- This part keeps a prosthetic hand from dropping out of its wrist until a button is pressed.
- Datum: the wrist axis. The part slides across it, 1.9 mm from rest to release.
- Hand plug: 33.92 mm across, with a groove 1.9 mm wide and 30.6 mm across at its root.
- Guide: two flat faces 1.7 mm apart, in a bore of 42.6 mm whose wall is the stop at rest. The upper face reaches in to 17 mm from the axis.
- Release button, pushed toward the axis: at rest its inner end is 23.1 mm out, and its slot is 1.6 mm high and 1.7 mm deep.
- Opposite it, a spring of 3 mm inner diameter, with its outer end 23.9 mm from the axis. It is 5.8 mm long at rest and gives 5 to 9 N.
- Load: 152 N along the axis, from the plug.
- Sweat; 500 a year.

A flat plate does the whole job, so it is laser cut from 1.5 mm hard 301 strip, tumbled and passivated. Nothing is bent.

The plug passes through a 35 mm hole that sits 1.9 mm off the axis at rest. On the spring's side its edge then stands 1.36 mm into the plug's groove. Pressing the button centres the hole, and the plug clears it by 0.5 mm all round.

The edge catches over an arc of about 44 mm. The guide's upper face backs the plate right beside the plug, so it is sheared more than bent: 152 / (44 × 1.5) = 2.3 MPa.

The rim is 1.9 mm wide at its narrowest, and its outline meets the 42.6 mm bore as the rest stop. A 4 mm tongue enters the button's slot. A 2.4 mm tongue goes inside the spring; its diagonal is 2.8 mm, so it fits the 3 mm coil.

CAD program (build123d, mm):

```python
"""Wrist latch."""

import math
from build123d import *

PLUG_D = 34
LATCH_T = 1.5
LATCH_R = 19.4
LATCH_TRAVEL = 1.9
LATCH_NOSE = 24.8


def belt(*wheels):
    """The face inside a belt that runs anticlockwise round (x, y, r); a negative r is a hollow, 0 a corner."""
    runs = []
    for (x0, y0, r0), (x1, y1, r1) in zip(wheels, wheels[1:] + wheels[:1]):
        out = math.atan2(y1 - y0, x1 - x0) - math.acos((r0 - r1) / math.hypot(x1 - x0, y1 - y0))
        normal = Vector(math.cos(out), math.sin(out))
        runs.append((Vector(x0, y0) + normal * r0, Vector(x1, y1) + normal * r1))
    edges = []
    for (a, b), (c, _) in zip(runs, runs[1:] + runs[:1]):
        edges.append(Edge.make_line(a, b))
        if (c - b).length > 1e-6:
            edges.append(Edge.make_tangent_arc(b, b - a, c))
    return Face(Wire(edges))


LATCH_HOLE, LATCH_HEEL = PLUG_D + 1, 18.1  # it catches 1.35 deep, and lets go with 0.5 to spare


def latch_outline():
    with BuildSketch() as s:
        add(belt((0, -LATCH_TRAVEL, LATCH_R), (0, LATCH_HEEL - LATCH_R, LATCH_R)))
        Rectangle(4, LATCH_NOSE, align=(Align.CENTER, Align.MAX))  # tongue for the button
        Rectangle(2.4, LATCH_HEEL + 2.5, align=(Align.CENTER, Align.MIN))  # tongue for the spring
        with Locations((0, -LATCH_TRAVEL)):
            Circle(LATCH_HOLE / 2, mode=Mode.SUBTRACT)
    return s.face()


with BuildPart() as p:
    extrude(latch_outline(), LATCH_T)

result = p.part
```
